- Purpose: spread a disc spring's force over a friction ring in a robot joint's brake, and turn with the hub, so that nothing rubs on the spring.
- Datum: the hub's axis. The hub's sleeve is 22 mm across, with two flats 21 mm apart. The part must slide along it freely.
- Spring: 34.6 mm outside, 22.4 mm bore. It presses with 110 N through its outer rim.
- Friction ring: 22.2 to 28 mm diameter, bonded to the other side of this part. It bears on the ring of the brake's wheel, 22.2 to 25.6 mm in diameter, and on the roots of the wheel's three arms.
- Torque when the brake slips: 0.47 N m through this part.
- Speed 3,000 rpm. There is room for up to 1.1 mm of thickness, as a shim of at least 0.1 mm takes up the rest: in the elbow the same spring presses with only 76 N, and stands 1 mm high.
- Dry, enclosed.
- 4,500 a year.

A flat disc is enough, laser cut from hard spring steel strip, which is flat as bought and needs no later heat treatment.

The plate is 35 mm across, so the spring's rim stands 0.2 mm inside its edge. The spring pushes at a radius of 17.3 mm and the friction ring bears at about 12.2 mm, so the force has a lever of 5.1 mm. Nothing clamps the plate's inner edge, so it dishes as a whole ring, under 110 x 5.1 / 6.28 = 89 N mm. At 1 mm thick it tilts by 12 x 89 / (206,000 x ln(17.5 / 11.1)) = 0.0114, and the stress at the hole is 206,000 x 0.0114 x 0.5 / 11.1 = 106 MPa. That is little for spring steel, but the plate does not stay flat: it leans by 0.02 mm across the 1.7 mm of the wheel's ring. The friction ring bears and wears first at its outer part, so the brake must slip until the ring has bedded in, before the shim is chosen.

The hole follows the sleeve: 22.2 mm round, with two flats 21.16 mm apart. That leaves 0.08 mm at each flat, enough to slide as the lining wears, with little backlash. The slip torque puts about 75 N on the corners of each flat, on an edge only 1 mm wide, and there the hard strip resists denting.

The part in CadQuery (millimetres):

```python
"""Arm pressure plate."""

import cadquery as cq

journal = 10
disc = (34.6, 22.4, 0.5, 1.2, 118)  # the brake's disc spring: outside, bore, thickness, free height, newtons when three quarters flat
sleeve = journal + 1  # of the brake hub
PRESSURE_PLATE = 1
SLEEVE_FLAT = 0.5


def pressure_plate():
    """Turns with the hub, so nothing rubs on the spring; it carries a friction ring"""
    bore = (
        cq.Workplane("XY")
        .circle(sleeve + 0.1)
        .extrude(PRESSURE_PLATE)
        .intersect(
            cq.Workplane("XY")
            .rect(2 * (sleeve - SLEEVE_FLAT + 0.08), 4 * sleeve)
            .extrude(PRESSURE_PLATE)
        )
    )
    return (
        cq.Workplane("XY")
        .circle(round(disc[0] / 2 + 0.2, 1))
        .extrude(PRESSURE_PLATE)
        .cut(bore)
    )


result = pressure_plate()
```
